The head of a pallet stopper rises and falls 30 mm above a cast aluminium flange and must not turn. This part stands upright on the flange and holds the head's direction.

Measured from the flange's top face: its hole is 8 H7 for 8 mm, then M5 down to 15.2 mm. The head has an open notch 8.1 mm wide and 9 mm high, whose underside travels from 1 to 31 mm above the flange. The head's wall comes within 4.7 mm of the hole's axis.

An off-centre pallet pushes the notch sideways with up to 540 N, at any height in its travel. The notch slides along the part at every stroke, in dusty air with some oil. Fitters take it out from above to set the head in another direction. We build 3,000 stoppers a year, with one in each.

The notch's top reaches 40 mm above the flange, so the worst bending is 540 × 40 = 21.6 N m. On a shank of 7.97 mm that is about 435 MPa. I use 42CrMo4, tempered to a yield of 900 MPa, turned, ground and chromed for sliding.

The thread should not see this bending. The full shank therefore goes 12 mm into the close seat and stands there on its shoulder. The M5 stud below, 5 mm long, only holds it down. A relief of 3.9 mm diameter behind the thread lets the shoulder seat fully.

The 8 mm seat is too shallow for this. With the load 40 mm up, the pressure at its mouth would peak at 540 / (8 × 8) × (4 + 6 × 40 / 8) = 287 MPa, and the flange's die-cast A380 yields at about 160 MPa. At 12 mm it peaks at 540 / (8 × 12) × (4 + 6 × 40 / 12) = 135 MPa.

I therefore ask the flange's designer to make the 8 H7 seat 12 mm deep in all four guide holes. The flange is 17.5 mm thick, so the M5 thread must run right through it, and the stud ends 0.5 mm above the underside. Drill and tap may go 2 mm further, into the edge of the spigot, whose O-ring groove starts 5.8 mm down. The boss round each seat must grow from 12 to 16 mm diameter. The seat's foot bears 124 MPa, and towards the piston rod's bush its wall is 3 mm thick: with 2 mm on the outside the walls would be pulled with 124 × 8 / (3 + 2) = 198 MPa, with 4 mm it is 124 × 8 / (3 + 4) = 142 MPa. Both parts must change together: in an 8 mm seat this rod would stand 4 mm too high and overstress the mouth.

The shank stands 48.5 mm proud, so the raised notch keeps its whole height on the ground surface, below the end chamfer and the slot. That slot, 1.2 mm wide and 2 mm deep, takes a screwdriver from above. No head is wider than the shank, so the stopper head's wall and notch pass it freely.

The part in CadQuery (millimetres):

```python
"""Guide rod. It stands on its shoulder, at z = 0, in the bottom of its seat."""

import cadquery as cq

EDGE = 0.5  # usual chamfer
M5 = (5, 0.8)
GUIDE_THREAD = M5
GUIDE_SEAT_H = 12  # at 8 the flange would yield at the seat's mouth
GUIDE_D, GUIDE_PROUD = 8, 48.5
GUIDE_PLAY, GUIDE_STUD, GUIDE_RELIEF_D, GUIDE_RELIEF_W = 0.03, 5, 3.9, 1.2
GUIDE_L = GUIDE_PROUD + GUIDE_SEAT_H
DRIVER_W, DRIVER_H = 1.2, 2  # screwdriver slot

r, stud, relief = (GUIDE_D - GUIDE_PLAY) / 2, GUIDE_THREAD[0] / 2, GUIDE_RELIEF_D / 2
guide = (
    cq.Workplane("XZ")
    .polyline([
        (0, -GUIDE_STUD), (stud - EDGE, -GUIDE_STUD), (stud, EDGE - GUIDE_STUD),
        (stud, -GUIDE_RELIEF_W), (relief, -GUIDE_RELIEF_W), (relief, 0),
        (r - 0.3, 0), (r, 0.3), (r, GUIDE_L - 0.6), (r - 0.6, GUIDE_L), (0, GUIDE_L),
    ])
    .close()
    .revolve(360, (0, 0, 0), (0, 1, 0))
)
slot = (
    cq.Workplane("XY", origin=(0, 0, GUIDE_L - DRIVER_H))
    .box(DRIVER_W, 2 * GUIDE_D, DRIVER_H, centered=(True, True, False))
)

result = guide.cut(slot)
```
